The sloping handrail of a warehouse ladder needs a prop about halfway along, standing square on the side frame below. Rail and frame are parallel 25.4 mm square tubes, 489.8 mm apart between centre lines, and a 3.04 mm steel seat already lies on the lower one, with a 4 mm vent hole under the middle of the prop. A climber may pull the rail sideways with 300 N, and in the worst case this prop takes it all, as a post fixed at its foot; with two on each ladder, 2,000 are needed a year.

Bending at the foot decides this one. The lever from the rail's centre to the seat is 474 mm, so 300 N gives 142 N m. A 25.4 mm square tube with a 2.1 mm wall has a section modulus of about 1,315 mm³ and sees 108 MPa, well under the 355 of S355.

The same width as the rail lets the tube's sides line up with the rail's, and it may be pulled either way, so a square section suits it better than a flat bar.

Because it stands square to two parallel faces, both ends are plain saw cuts. The length is what is left between them: 489.8 less one tube width and the seat, or 461.4 mm. It has no holes: once both ends are welded shut, it vents through the seat's.

The model, in CadQuery:

```python
"""Strut."""

from math import cos, radians
import cadquery as cq

TUBE, WALL, TUBE_R = 25.4, 2.1, 3.2  # 1 in square tube
PLATE = 3.04
SLOPE = 50
RAIL_H = 762
STRUT_L = RAIL_H * cos(radians(SLOPE)) - TUBE - PLATE


def square_section():
    return (
        cq.Sketch()
        .rect(TUBE, TUBE)
        .vertices()
        .fillet(TUBE_R)
        .reset()
        .face(
            cq.Sketch()
            .rect(TUBE - 2 * WALL, TUBE - 2 * WALL)
            .vertices()
            .fillet(TUBE_R - WALL)
            .reset(),
            mode="s",
        )
    )


strut = cq.Workplane("YZ").placeSketch(square_section()).extrude(STRUT_L)

result = strut
```
